A hotplate stirrer has a 1 mm stainless top plate that spreads heat poorly. A layer between it and a flat 520 W heater, 128 mm in diameter, must even out the temperature. Positions are in millimetres from the plate's axis.

- The plate's underside is flat over 129 mm; a rim turns down outside that.
- Welded studs with flanges 5.5 in diameter and 1 high stand at (0, 0), (±36.5, ±36.5) and (−22, 31). The nut on the middle stud has a sleeve 6 in diameter, which reaches 0.5 up into this layer.
- A sensor 10 x 3 x 1 is cemented to the plate at (28, 3), its leads leaving toward +x. A second is cemented under this layer at (28, −3). It sits in a 30 x 21 window in the heater, centred on (32, 0), through which both sensors' leads turn down at x = 38.
- Magnets turn below, sweeping radii of 8 to 25 at up to 1,600 rpm. They must grip a stir bar above the plate, so height and eddy drag count.
- The plate reaches 380 °C and the heater 420 °C. Springs and payload press the stack with 478 N.
- Yearly need: 10,000.

Sideways conduction decides the material. Soft aluminium 1050 at 1.5 mm carries about 20 times as much heat sideways as the plate (225 × 1.5 against 16 × 1), and it stays solid at 420 °C. More thickness would move the magnets away from the stir bar and increase eddy drag.

The same conductivity lets the turning magnets drive currents in the disc. Six radial slits, 2.5 mm wide and running from radius 7.75 to 27.25 mm, cross the whole magnet path and break up those currents.

The disc is 128 mm across, to cover the heater and stay on the plate's flat. Its 6.5 mm holes clear the stud flanges by 0.5 mm a side, and the middle one clears the nut's sleeve by 0.25 mm. Aluminium outgrows the steel by only about 51.6 × 6e-6 × 360 = 0.1 mm at the outer studs.

A 17 x 4 mm window lets the first sensor touch the plate itself and leaves room for its leads. All the openings are cut in one stamping; the narrowest web at the slits is 4.5 mm.

CAD program (OpenSCAD, mm):

```openscad
// Heat spreader.

$fn = 192;

SIDES = [-1, 1];
POSTS = [for (x = SIDES, y = SIDES) [x * 36.5, y * 36.5]];
STACK_D = 128;
SPREADER_T = 1.5;
PLATE_EARTH = [-22, 31];
STUDS = concat(POSTS, [PLATE_EARTH]);
FLANGE_HOLE = 6.5;
SLITS = 6;
SLIT = [2.5, 9, 26];  // width, and radii to the centres of the round ends: the slits cut down the magnets' eddy currents
SLIT_TURN = 30;
SENSOR_BAY = [17, 4];
SENSOR_BAY_R = 1;
SENSOR_BAY_AT = [31, 3];

// A disc of the stack under the plate, holed for the centre nut and the studs
module disc(stud_hole) {
    difference() {
        circle(d = STACK_D);
        circle(d = FLANGE_HOLE);
        for (p = STUDS)
            translate(p) circle(d = stud_hole);
    }
}

module sensor_bay() {
    translate(SENSOR_BAY_AT)
        offset(r = SENSOR_BAY_R)
            offset(delta = -SENSOR_BAY_R)
                square(SENSOR_BAY, center = true);
}

module slit() {
    hull()
        for (r = [SLIT[1], SLIT[2]])
            translate([r, 0]) circle(d = SLIT[0]);
}

linear_extrude(height = SPREADER_T)
    difference() {
        disc(FLANGE_HOLE);
        sensor_bay();
        for (i = [0 : SLITS - 1])
            rotate(SLIT_TURN + i * 360 / SLITS) slit();
    }
```
